Air is sucked from a turning cleaning disc up into a fixed chassis, and the gap between them leaks. Close it.

Take the chassis's flat underside as zero and measure down. Round the air port a collar, 47.6 mm in outside diameter, stands 2.2 mm down. The disc below has a smooth flat face at 3.5 mm, out to a radius of 35 mm; its air holes end at a radius of 21.4 mm. The disc turns at 27 rpm in both directions and can shift by about 0.3 mm along its axis.

Pressure inside is 2.8 kPa below the air outside. Water and window cleaner will get at it. Drag should stay under 0.1 N m, since the drive has little to spare. We use 100,000 a year.

A foam ring would have to be squeezed hard to follow the disc, and would drag. A thin lip can stay light and let the pressure do the work, so I press one in nitrile rubber.

The foot is a ring 2 x 2 mm in section. Its bore is 47 mm, so it stretches onto the collar, where it is glued. From the foot the lip slopes outward and down to a radius of 30.5 mm, well inside the disc's flat face, and is about 1 mm thick. Because it points outward, the outside air pushes it shut: 2.8 kPa on its 880 mm² is about 2.5 N, part of which reaches the tip.

Unloaded, the lip would reach 0.4 mm below the disc's face. That is more than the 0.3 mm the disc can shift, so it keeps touching. I estimate 0.05 N m of drag, to be tested. The mould parts at the lip's upper edge, away from the edge that seals.

The model, in FreeCAD:

```python
"""Lip seal. Here z points up: the chassis's underside is at FLOOR_Z, not at zero, and the disc's flat face at LAND_Z."""

import math

import FreeCAD as App
import Part
from FreeCAD import Vector

FLOOR_Z = 19.5
LAND_Z = 16
SEAL_R, SEAL_FOOT, LIP_R, LIP_T, LIP_PRESS = 23.5, 2, 30.5, 0.9, 0.4


def outline(points):
    """A closed polygon; a third number in a point rounds that corner."""
    corners = [Vector(p[0], 0, p[1]) for p in points]
    edges = []
    starts, ends = [], []
    for i, (x, z, *r) in enumerate(points):
        corner = corners[i]
        if not r:
            starts.append(corner)
            ends.append(corner)
            continue
        back = (corners[i - 1] - corner).normalize()
        ahead = (corners[(i + 1) % len(corners)] - corner).normalize()
        half = back.getAngle(ahead) / 2
        setback = r[0] / math.tan(half)
        middle = corner + (back + ahead).normalize() * (r[0] / math.sin(half) - r[0])
        starts.append(corner + back * setback)
        ends.append(corner + ahead * setback)
        edges.append((i, Part.Arc(starts[i], middle, ends[i]).toShape()))
    arcs = dict(edges)
    edges = []
    for i in range(len(corners)):
        if i in arcs:
            edges.append(arcs[i])
        edges.append(Part.LineSegment(ends[i], starts[(i + 1) % len(corners)]).toShape())
    return Part.Face(Part.Wire(edges))


def turned(points):
    """Revolves a section of (r, z) points about z."""
    return outline(points).revolve(Vector(0, 0, 0), Vector(0, 0, 1), 360)


foot_z, tip_z = FLOOR_Z - SEAL_FOOT, LAND_Z - LIP_PRESS
result = turned([(SEAL_R, FLOOR_Z), (SEAL_R, foot_z), (SEAL_R + SEAL_FOOT - 0.3, foot_z, 1), (LIP_R - 0.3, tip_z), (LIP_R, tip_z + LIP_T),
                 (SEAL_R + SEAL_FOOT, foot_z + LIP_T + 0.1, 0.6), (SEAL_R + SEAL_FOOT, FLOOR_Z)])
Part.show(result)
```
